- Drives the gear that turns a toy robot's body; the pair must slow the motion 2.5 times.
- Sits on the lower end of an upright 2 mm steel shaft, knurled there. Datum: z = 0 at that shaft end.
- Mating gear: 30 teeth, module 0.5, 20 degrees, shift -0.25, axis 10.5 mm away, at z 0.3 to 3.3.
- That gear belongs to a slip clutch. At 20 mN m it rises by 0.7 mm and drops again, tooth contact continuing.
- A shaft bearing starts at z = 4.1; the gearbox floor is at z = -1.0.
- About 175 rpm, greased. 200,000 a year.

The ratio fixes 12 teeth, and 12 + 30 at module 0.5 gives the 10.5 mm centres. I shift the profile by +0.25, opposite to the gear, which thickens the roots of the smaller wheel and leaves the centres alone.

The width comes from the clutch, not from strength. At slip the tooth force is only 20 / 7.5 = 2.7 N. But the gear climbs to z = 4.0, so a pinion as narrow as the gear would lose part of its mesh with every click. At 3.9 mm wide it still covers 2.9 of the gear's 3 mm at the top of the climb, and it stays 0.2 mm below the bearing.

Acetal runs well against the gear with a little grease. The bore is 1.95 mm with a lead-in at both ends, so it presses onto the knurl either way up. It is moulded with a pin gate on one face, which leaves the teeth clean.

CAD program (CadQuery, mm):

```python
"""Spin pinion."""

import math
import cadquery as cq

LEAD_IN = 0.3
MODULE, SHIFT, BACKLASH = 0.5, 0.25, 0.1
SPIN_PINION = 12
PRESS_D = 1.95
CLUTCH_T = 3


def polar(r, degrees):
    return r * math.cos(math.radians(degrees)), r * math.sin(math.radians(degrees))


def bore(length, d=PRESS_D):
    """The cutter of a bore along z for a 2 mm shaft, with a lead-in at each open end."""
    r = d / 2
    return (
        cq.Workplane("XZ")
        .polyline([(0, 0), (r + LEAD_IN, 0), (r, LEAD_IN), (r, length - LEAD_IN), (r + LEAD_IN, length), (0, length)])
        .close()
        .revolve(360, (0, 0, 0), (0, 1, 0))
    )


def teeth(count, shift=0.0, backlash=BACKLASH):
    """The outline of a 20 degree involute gear, with a tooth on +x."""
    pressure, pitch_r = math.radians(20), count * MODULE / 2
    base, root, tip = pitch_r * math.cos(pressure), pitch_r - MODULE * (1.25 - shift), pitch_r + MODULE * (1 + shift)
    low, thick = max(base, root), MODULE * (math.pi / 2 + 2 * shift * math.tan(pressure)) - backlash / 2
    middle = (low + tip) / 2

    def half(r):
        roll = math.acos(base / max(r, base))
        return math.degrees(thick / 2 / pitch_r + math.tan(pressure) - pressure - math.tan(roll) + roll)

    profile = cq.Workplane("XY").moveTo(*polar(root, half(root) - 360 / count))
    for k in range(count):
        at = 360 * k / count
        profile = (
            profile.lineTo(*polar(root, at - half(root)))
            .lineTo(*polar(low, at - half(low)))
            .threePointArc(polar(middle, at - half(middle)), polar(tip, at - half(tip)))
            .lineTo(*polar(tip, at + half(tip)))
            .threePointArc(polar(middle, at + half(middle)), polar(low, at + half(low)))
            .lineTo(*polar(root, at + half(root)))
        )
    return profile.close()


width = CLUTCH_T + 0.9
result = teeth(SPIN_PINION, SHIFT).extrude(width).cut(bore(width))
```
